Design the floor plate that carries a delivery robot's upper body. Datum: plate centre, x right, y to the rear, underside z 0; mm.

Below, six 16 mm posts with M6 threads stand at (±28, -78), (±110, 25) and (±100, 138). A plastic ring, 3 thick, hangs under the plate from (±120, -110) and (±195, 20); its wall leaves a radius of 219. Above, four 20 mm square uprights with M5 end threads stand at (±153, ±88), and a door pivot, also M5, at (128, -160). A plastic cargo liner lies flat on the plate, held at (±100, ±110) by M4 screws. A cable trunk needs a 24 hole at (-154, 62), and an upright sheet 6 thick, which runs front to rear, stands on a 10 mm tab at (0, 171).

About 390 N rests on the plate; take it all as standing on the uprights. A push of 80 N may act 550 above the plate. Keep weight down. 3,000 a year.

It is a flat plate with holes, so it is laser-cut, then tapped and countersunk in a jig. It is a disc of 436 mm diameter, which leaves 1 mm inside the ring.

The front uprights overhang most, about 121 mm from the nearest post. Each carries 98 N, plus 80 × 550 / (2 × 176) = 125 N from the push. That is 27 N m. Over some 120 mm of 6 mm plate it gives about 37 MPa, far below what 5052 aluminium takes. The plate weighs 2.4 kg; in steel of the same thickness it would weigh 7 kg.

Threads and heads also want the 6 mm. The liner lies flat on top, so the six M6 screws are sunk; their heads go 3.4 mm deep and leave 2.6 mm under them. The ring's and liner's M4 screws get 5 mm of thread in the plate itself, with no nuts. Uprights and pivot are screwed from below through 5.5 mm holes. The tab's slot has 0.4 mm of play.

The model, in OpenSCAD:

```openscad
/* Deck, drawn at its height in the robot: the brief's z 0, the underside, is at z = 394 here. */

$fn = 96;
eps = 0.01;

WALL = 3;
SLOT_Z1 = 391;
DOOR_X = 158;
PINCH_W = 6;
DOOR_HEEL = DOOR_X - PINCH_W - 1;  // the door's edge on the hinge side
NECK_POSTS = [for (p = [[28, -78], [110, 25], [100, 138]], s = [-1, 1]) [s * p[0], p[1]]];
TRUNK = [-154, 62];
TRUNK_HOLE = 24;
DECK_Z = SLOT_Z1 + WALL;
DECK_T = 6;
DECK = DECK_Z + DECK_T;
UPRIGHT_X = 153;
UPRIGHT_Y = 88;
UPRIGHTS = [for (y = [-UPRIGHT_Y, UPRIGHT_Y], x = [-UPRIGHT_X, UPRIGHT_X]) [x, y]];
SPINE_Y = 171;
SPINE_TAB = 10;
LINER_SCREWS = [for (x = [-100, 100], y = [-110, 110]) [x, y]];
HINGE_X = DOOR_HEEL - 23;
HINGE_Y = -160;
RING_SCREWS = [[-120, -110], [120, -110], [-195, 20], [195, 20]];
SINK_R = 6.72;  // countersink radius at the deck's top

module discs(diameter, at) {
    for (p = at)
        translate(p) circle(d = diameter);
}

module spine_slot() {
    translate([0, SPINE_Y])
        square([DECK_T + 0.4, SPINE_TAB + 0.4], center = true);
}

// 90 degree countersink, its tip on the hole's axis
module countersink() {
    translate([0, 0, -SINK_R])
        cylinder(h = SINK_R + eps, r1 = 0, r2 = SINK_R + eps);
}

module plate() {
    difference() {
        translate([0, 0, DECK_Z])
            linear_extrude(height = DECK_T)
                difference() {
                    circle(r = 218, $fn = 360);
                    discs(6.6, NECK_POSTS);
                    discs(5.5, concat(UPRIGHTS, [[HINGE_X, HINGE_Y]]));
                    discs(4, concat(RING_SCREWS, LINER_SCREWS));
                    discs(TRUNK_HOLE, [TRUNK]);
                    spine_slot();
                }
        for (p = NECK_POSTS)
            translate([p[0], p[1], DECK]) countersink();
    }
}

plate();
```
